- Job: accept an MPO-12 cable plug (IEC 61754-7) at the front of an optical module, hold it, and align it with the module's own ferrule.
- Datum: module front x = 0, port axis y = z = 0, in mm.
- Plug: outer sleeve 12.4 x 7.7; side ridges 9.54 across over a neck of 8.44, to be held at x 2.2; key toward -z.
- Ferrule: body 6.4 x 2.5 from x 10.5 to 16.5, then a flange 7 x 3 that must rest square. A separate clip between the flange and a wall of the housing holds it forward against the plug's spring.
- Plug spring: 11.8 N, so the plug pulls outward with the same force all the time it is fitted.
- Metal housing: opening 12.9 wide, z ±4.9. A retaining slot runs from x 11.8 to 13.35, 14.4 wide, z -2.6 to 2.9. Behind it the room is 10.2 wide.
- 0 to 70 °C, near live electronics; 100,000 a year.

Plug and ferrule must keep 8.3 between catch and ferrule face, so one moulding holds both. PBT with 30% glass, flame-retardant, is stiff enough for the seat and still lets the catches spring.

Each catch is 0.8 thick and 9.4 long from root to hook. The hooks stand 8.5 apart, so the 9.54 ridge lifts each by 0.52: strain 1.5 x 0.8 x 0.52 / 9.4² = 0.7%. A 30° lead eases the plug in; the hook's back is at 45°, and the plug's sleeve locks it once home.

Slots 3.4 high free the 2.4 catches and leave four rigid corner walls, which guide the plug in a 9.7 x 5.1 passage behind a funnel. The ferrule's bore has 0.05 of play, and its end at x 16.5 is the flange's seat.

Ears 14.3 wide and 1.5 thick sit in the housing's slot and carry the outward pull. The tool opens along the port; cores from the back form the bore and the hooks' backs, with 0.6° of draft on the guide.

The part in FreeCAD (millimetres):

```python
"""MPO receptacle."""

import FreeCAD as App
import Part
from FreeCAD import Vector
from math import cos, radians, sin, tan

CATCH_X = 2.2
FERRULE_X = CATCH_X + 8.3
SLEEVE_H, SLEEVE_DEPTH, GUIDE, KEY, FUNNEL = 7.8, 5, (9.7, 5.1), (2.6, 0.9), (1.3, 0.6, 1.3)  # funnel: length, and what it gathers across and in height
PORT_FACE, PORT, PORT_LENGTH, PORT_EAR, PORT_DRAFT, PORT_R = 0.15, (12.8, 9.7), 13.3, (1.5, 14.3, 5), 0.6, 0.3
CATCH_GAP, CATCH_H, CATCH_SLOT, CATCH_T, CATCH_TIP, CATCH_ROOT = 8.5, 2.4, 3.4, 0.8, 0.4, 11.3
MT = (6, 6.4, 2.5)
SOCKET, SOCKET_PLAY = (8.4, 5), 0.05  # the receptacle's sleeve round the ferrule; its end is the square seat for the flange
SHOULDER_X = FERRULE_X + MT[0]


def section(x, size, z=0, r=0):
    """A rectangle across the x axis."""
    across, up = size[0] / 2 - r, size[1] / 2 - r
    corners = [Vector(x, sy * across, z + sz * up) for sy, sz in ((1, 1), (-1, 1), (-1, -1), (1, -1))]
    if not r:
        return Part.makePolygon(corners + corners[:1])
    arcs = [
        [corner + Vector(0, r * cos(radians(a)), r * sin(radians(a))) for a in (90 * n, 90 * n + 45, 90 * n + 90)]
        for n, corner in enumerate(corners)
    ]
    edges = []
    for arc, following in zip(arcs, arcs[1:] + arcs[:1]):
        edges.append(Part.Arc(*arc).toShape())
        edges.append(Part.makeLine(arc[2], following[0]))
    return Part.Wire(edges)


def frustum(xs, size, draft=0, z=0, r=0):
    """A bar along x with a section of size at the first x, widening by draft toward the second."""
    start = section(xs[0], size, z, r)
    if not draft:
        return Part.Face(start).extrude(Vector(xs[1] - xs[0], 0, 0))
    grow = abs(xs[1] - xs[0]) * tan(radians(draft))
    end = section(xs[1], (size[0] + 2 * grow, size[1] + 2 * grow), z, r + grow if r else 0)
    return Part.makeLoft([start, end], True, True)


def funnelled(size, z=0):
    """A passage of that section from the sleeve's room to the catches' root, with a funnel at its mouth."""
    sections = [
        section(x, (size[0] + 2 * wider, size[1] + 2 * higher), z / 2 if higher else z)
        for x, wider, higher in ((SLEEVE_DEPTH - PORT_R, *FUNNEL[1:]), (SLEEVE_DEPTH, *FUNNEL[1:]), (SLEEVE_DEPTH + FUNNEL[0], 0, 0))
    ]
    passage = Part.makeLoft(sections, True, True)
    return passage.fuse(frustum((CATCH_ROOT, SLEEVE_DEPTH), size, PORT_DRAFT, z, PORT_R))


def catch_cores():
    """The rooms behind the catches' hooks, which run out through the receptacle's back."""
    reach, width = CATCH_X - (GUIDE[0] - CATCH_GAP) / 4, (GUIDE[0] - SOCKET[0]) / 2
    height = CATCH_H + 2 * reach * tan(radians(PORT_DRAFT))
    core = frustum((reach, SHOULDER_X), (width, height), PORT_DRAFT)
    aside = (GUIDE[0] - width) / 2
    return core.translated(Vector(0, aside, 0)).fuse(core.translated(Vector(0, -aside, 0)))


def ferrule_bore():
    return frustum((CATCH_ROOT, SHOULDER_X), (MT[1] + SOCKET_PLAY, MT[2] + SOCKET_PLAY))


flange, inner, hook = PORT_LENGTH - PORT_EAR[0], GUIDE[0] / 2, CATCH_GAP / 2
lean = tan(radians(PORT_DRAFT)) * (flange - CATCH_X)
port = (
    frustum((flange, PORT_FACE), PORT, -PORT_DRAFT)
    .fuse(frustum((flange, PORT_LENGTH), PORT))
    .fuse(frustum((flange, PORT_LENGTH), PORT_EAR[1:]))
    .fuse(frustum((PORT_LENGTH, SHOULDER_X), SOCKET, -PORT_DRAFT))
    .removeSplitter()
)
# Room for the plug's sleeve, and slots for the catches that leave the guide its four corner walls
for depth, height in ((SLEEVE_DEPTH, SLEEVE_H), (CATCH_ROOT, CATCH_SLOT)):
    room = frustum((depth, 0), (PORT[0] + 1, height), PORT_DRAFT)
    floor_edges = [
        e for e in room.Edges
        if abs(e.CenterOfMass.x - depth) < 1e-5 and abs(e.CenterOfMass.y) < 1e-5
    ]
    port = port.cut(room.makeFillet(PORT_R, floor_edges))
# The plug's guide, with its keyway toward -z
port = (
    port.cut(funnelled(GUIDE))
    .cut(funnelled((KEY[0], 2 * KEY[1]), -GUIDE[1] / 2))
    .cut(ferrule_bore())
    .cut(catch_cores())
    .removeSplitter()
)
# Catches: a lead-in of 30 degrees, a back of 45 that the plug's sleeve locks, and a round root
rise, outer = inner - hook, inner + CATCH_T + lean
outline = [
    Vector(x, y, -CATCH_H)
    for x, y in (
        (flange, inner + lean), (flange, outer + 0.5), (CATCH_ROOT, outer + 0.5), (CATCH_ROOT, outer + 0.02), (CATCH_TIP, inner + CATCH_T), (CATCH_TIP, inner),
        (CATCH_TIP + rise / tan(radians(30)), hook), (CATCH_X - rise / 2, hook), (CATCH_X + rise / 2, inner),
    )
]
catch = Part.Face(Part.makePolygon(outline + outline[:1])).extrude(Vector(0, 0, 2 * CATCH_H))
root = Vector(CATCH_ROOT, outer + 0.02, 0)
catch = catch.makeFillet(0.4, [e for e in catch.Edges if e.CenterOfMass.distanceToPoint(root) < 1e-4])
catch = catch.common(frustum((0, flange), (PORT[0], CATCH_H), PORT_DRAFT))
catches = catch.fuse(catch.mirror(Vector(0, 0, 0), Vector(0, 1, 0)))
port = port.fuse(catches).removeSplitter()

result = port
Part.show(result)
```
